Between a robot's aluminium base and its shoulder gear sits one plate, flush with the base's top. Datum: shoulder axis on that top face, x rearward.

Above, the gear's fixed ring centres on a 68 mm pilot, 2 mm high, with a 1.5 mm O-ring beyond its end. It has twelve M4 threads on a 78 mm circle. Below, a 95 mm motor flange centres on 63 mm and takes four M5 on an 84 mm circle. Gear and motor must share one axis.

The base offers M6 threads at (±25, ±60) and 6 mm dowels at (0, ±60), standing 8 mm out of its seat. Its top is 140 mm wide and starts at x −59. Stop sleeves, 13 mm across, stand on it at (61, ±36). The plate also holds an M8×1 sensor at (−46, −42) and spare M8 stop bolts at (45, ±46). Depth available is 15 mm. Peak torque is 178 N m. Dry hall; 600 a year.

The plate has to hold short threads and pass 178 N m through two dowels, 1.5 kN each, so I mill it from C45 and nickel-plate it. The gear's seat and the motor's 63 mm bore are cut in one set-up, which keeps them on one axis.

It is 13 mm thick. The gear's screws come from below, and their heads are sunk 4.5 mm because the motor flange lies flat over them; 8.5 mm of steel stays under each head. The flange's M5 threads start 15° round the circle, midway between those heads.

The gear's seat is 3.2 mm deep: 2 mm for the pilot and 1.2 mm for the squeezed O-ring. The length of 108 mm ends just short of the stop sleeves, whose edges are at x 54.5. The width of 133 mm takes in the M6 heads, sunk 6.5 mm from above. The dowel holes are blind from below, so the top stays closed there.

The part in CadQuery (millimetres):

```python
"""Base top plate."""

import cadquery as cq

LEAD_IN = 0.5
PRESS = 0.02
EDGE_BREAK = 0.4  # on cut edges that a hand meets
CLEAR = {2.5: 2.9, 3: 3.4, 4: 4.5, 5: 5.5, 6: 6.6, 8: 8.5, 10: 11}
PITCH = {2.5: 0.45, 3: 0.5, 4: 0.7, 5: 0.8, 6: 1, 8: 1.25}
COUNTERBORE, HEAD_SUNK = {3: 6, 4: 8, 5: 9.5, 6: 11}, {3: 3.5, 4: 4.5, 5: 5.5, 6: 6.5}
PLATE_L, PLATE_W, PLATE_R = 108, 133, 30
PLATE_T = 13
PLATE_DOWELS, PLATE_DOWEL = [(0, -60), (0, 60)], (6, 20, 12)  # diameter, length and pressed length
PLATE_DOWEL_HOLE = PLATE_DOWEL[1] - PLATE_DOWEL[2] + 1
ADAPTER_PILOT = 63
ADAPTER_PCD = 84
ADAPTER_THREAD = 8.5
PLATE_SCREWS = [(x, y) for x in (-25, 25) for y in (-60, 60)]
SPARE_STOPS = [(45, -46), (45, 46)]
SHOULDER_SENSOR = (-46, -42)
SPLINE_PILOT = 68
INNER_PCD = 78
GEAR_BOLTS = 12
OUTER_START = 15
RECESS = 3.2

top = cq.Workplane("XY")
bottom = cq.Workplane("XY", origin=(0, 0, -PLATE_T))

# Plate with broken edges
plate = (
    cq.Workplane("XY")
    .rect(PLATE_L, PLATE_W)
    .extrude(-PLATE_T)
    .edges("|Z")
    .fillet(PLATE_R)
    .faces("<Z")
    .edges()
    .chamfer(LEAD_IN)
    .faces(">Z")
    .edges()
    .chamfer(EDGE_BREAK)
)

# Locating bores with their lead-ins
plate = (
    plate.copyWorkplane(top)
    .circle(SPLINE_PILOT / 2)
    .cutBlind(-RECESS)
    .faces(">Z")
    .edges(cq.selectors.RadiusNthSelector(-1))
    .chamfer(LEAD_IN)
    .copyWorkplane(bottom)
    .circle(ADAPTER_PILOT / 2)
    .cutBlind(PLATE_T)
    .faces("<Z")
    .edges(cq.selectors.RadiusNthSelector(-1))
    .chamfer(LEAD_IN)
)

# Sensor and stop holes, and the plate screws from above
plate = (
    plate.copyWorkplane(top)
    .pushPoints([SHOULDER_SENSOR, *SPARE_STOPS])
    .hole(8)
    .copyWorkplane(top)
    .pushPoints(PLATE_SCREWS)
    .cboreHole(CLEAR[6], COUNTERBORE[6], HEAD_SUNK[6])
)

# Gear bolts, with their heads sunk in the underside
plate = (
    plate.copyWorkplane(bottom)
    .polarArray(INNER_PCD / 2, 0, 360, GEAR_BOLTS)
    .circle(CLEAR[4] / 2)
    .cutThruAll()
    .copyWorkplane(bottom)
    .polarArray(INNER_PCD / 2, 0, 360, GEAR_BOLTS)
    .circle(COUNTERBORE[4] / 2)
    .cutBlind(HEAD_SUNK[4])
)

# Blind dowel holes, drilled a little deeper
plate = (
    plate.copyWorkplane(bottom)
    .pushPoints(PLATE_DOWELS)
    .circle((PLATE_DOWEL[0] + PRESS) / 2)
    .cutBlind(PLATE_DOWEL_HOLE)
    .copyWorkplane(bottom)
    .pushPoints(PLATE_DOWELS)
    .circle((PLATE_DOWEL[0] - 0.2) / 2)
    .cutBlind(PLATE_DOWEL_HOLE + 1)
)

# Blind tapped holes for the adapter, drilled three pitches deeper
plate = (
    plate.copyWorkplane(bottom)
    .polarArray(ADAPTER_PCD / 2, OUTER_START, 360, 4)
    .circle(5 / 2)
    .cutBlind(ADAPTER_THREAD)
    .copyWorkplane(bottom)
    .polarArray(ADAPTER_PCD / 2, OUTER_START, 360, 4)
    .circle((5 - PITCH[5]) / 2)
    .cutBlind(ADAPTER_THREAD + 3 * PITCH[5])
)

result = plate
```
